One ball screw must push four lifting wedges together, 80 mm along +Y, in a machine built twenty times a year; from the lift's centre, the wedges stand at X ±330, Y -290 and +210, each on a 16 x 140 mm foot with M6 screws 60 mm either side of its middle, directly above a size 15 rail carriage with M4 holes on a 26 mm square. The screw's nut housing stands on the part at X 0, Y -240, with M6 threads at ±28 and ±12 mm, and pushes, 28 mm above it, with 750 N in normal lifting and 8,100 N at the motor's peak. Rubber buffers on both wedge lines, centred 2 mm above the carriage tops with faces at Y -364 and +364, must stop it 4 mm beyond each end of its stroke, while a sinking yoke needs X ±225, Y ±116 clear throughout.

Everything that this part joins lies on one plane, so it is a flat plate: 8 mm S355, laser cut, then drilled, tapped and zinc plated.

Two arms, 44 mm wide and 640 long, run under the wedges. Their ends, at Y -360 and +280, meet the buffers 4 mm beyond the stroke. The wedges stand on the carriages, so the lifted weight bends the plate little.

A single cross bar joins the arms under the nut housing. It is 70 mm wide, from Y -275 to -205. Pushed to the buffers it reaches Y -121, still 5 mm clear of the yoke's space; a second bar across the middle would block it.

At the motor's peak, the bar's bending stress is 8,100 x 660 / 4 / (8 x 70² / 6) = 205 MPa. Twist from the push's height raises that to about 260, below the 355 of this steel. The M6 wedge threads run through the plate; the carriage screws are countersunk.

The part in CadQuery (millimetres):

```python
"""Wedge frame."""

import cadquery as cq

CLEARANCE = {4: 4.5, 6: 6.6}
RAIL_15_HOLES = 26  # HGR15 with HGH15CA
NUT_FLANGE_T = 10
HOUSING_L = 40
HOUSING_HOLES = (28, 12)
LIFT_STROKE = 20
WEDGE_RATIO = 4
WEDGE_STROKE = LIFT_STROKE * WEDGE_RATIO
WEDGE_X, FOLLOWER_Y = 330, 250
WEDGE_L = 140
WEDGE_HOLES = 60
WEDGE_Y = (-FOLLOWER_Y - WEDGE_STROKE / 2, FOLLOWER_Y - WEDGE_STROKE / 2)
WEDGE_FRAME_T = 8
WEDGE_ARM_W = 44
LIFT_NUT_Y = -270


def pair(half, middle=0):
    return (middle - half, middle + half)


def grid(xs, ys):
    """Every point of the given x and y values."""
    return [(x, y) for x in xs for y in ys]


WEDGE_AT = grid(pair(WEDGE_X), WEDGE_Y)
WEDGE_ENDS = (WEDGE_Y[0] - WEDGE_L / 2, WEDGE_Y[1] + WEDGE_L / 2)
WEDGE_SCREWS = [(x, y + dy) for x, y in WEDGE_AT for dy in pair(WEDGE_HOLES)]

yoke_y = LIFT_NUT_Y + NUT_FLANGE_T
LIFT_HOUSING_SCREWS = grid(pair(HOUSING_HOLES[0]), pair(HOUSING_HOLES[1], yoke_y + HOUSING_L / 2))

yoke = (
    cq.Workplane("XY")
    .center(0, yoke_y + HOUSING_L / 2)
    .rect(2 * WEDGE_X, HOUSING_L + 2 * 15)
    .extrude(WEDGE_FRAME_T)
)
frame = (
    cq.Workplane("XY")
    .pushPoints([(x, sum(WEDGE_ENDS) / 2) for x in pair(WEDGE_X)])
    .rect(WEDGE_ARM_W, WEDGE_ENDS[1] - WEDGE_ENDS[0])
    .extrude(WEDGE_FRAME_T)
    .union(yoke)
    .edges("|Z")
    .fillet(5)
)

frame = (
    frame.faces(">Z")
    .workplane(origin=(0, 0, 0))
    .pushPoints(WEDGE_AT)
    .rect(RAIL_15_HOLES, RAIL_15_HOLES, forConstruction=True)
    .vertices()
    .cskHole(CLEARANCE[4], 2 * 1.12 * 4, 90)
)
frame = (
    frame.faces(">Z")
    .workplane(origin=(0, 0, 0))
    .pushPoints(LIFT_HOUSING_SCREWS)
    .hole(CLEARANCE[6])
)
frame = (
    frame.faces(">Z")
    .workplane(origin=(0, 0, 0))
    .pushPoints(WEDGE_SCREWS)
    .hole(6)
)

result = frame
```
